When fitters set a coating robot's shoulder to zero, they lose time finding the reference place on the white lower arm. Give them a marker that they can see from two metres.

It goes on the arm's flank. There the casting has a machined round seat, 32.8 mm across, with one M5 thread 2 mm off its centre, on the side away from the shoulder. The marker must stay inside the seat, because the cast surface round it is uneven.

It carries no load, but it is blown off with air many times a day and wiped with solvent now and then. The arm moves quickly, so it must not work loose or rattle. The robot sprays powder electrostatically, in an explosive atmosphere, so a marker of metal must be earthed through the seat, which is bare of paint. One per robot, 200 a year.

A marker needs colour and a clear shape, nothing more. This is a plain disc 28 mm across, laser cut from 3.04 mm 6061-T6 sheet, tumbled and painted red against the white arm. Its back is masked and stays bare, to earth it on the seat: painted all round, it could charge up and spark.

Being round, it has no angle to set, so the single M5 screw through a 5.5 mm hole in its middle is enough. The screw goes in with thread locker, because it grips only 3 mm of sheet and could otherwise shake loose. A button head 9.5 mm across covers the hole.

The thread sits 2 mm off the seat's centre. With a radius of 14 in a seat of 16.4, the disc still keeps 16.4 - 14 - 2 = 0.4 mm from the seat's edge on the tight side. It therefore lies wholly on machined metal and cannot rock. The sheet is stiff enough to stay flat under the screw.

CAD program (OpenSCAD, mm):

```openscad
// Zero disc.

$fn = 96;

LID = 3.04;
CLEAR = 5.5;  // clearance hole for M5
DISC = 28;
eps = 0.01;

difference() {
    cylinder(d = DISC, h = LID);
    translate([0, 0, -eps])
        cylinder(d = CLEAR, h = LID + 2 * eps);
}
```
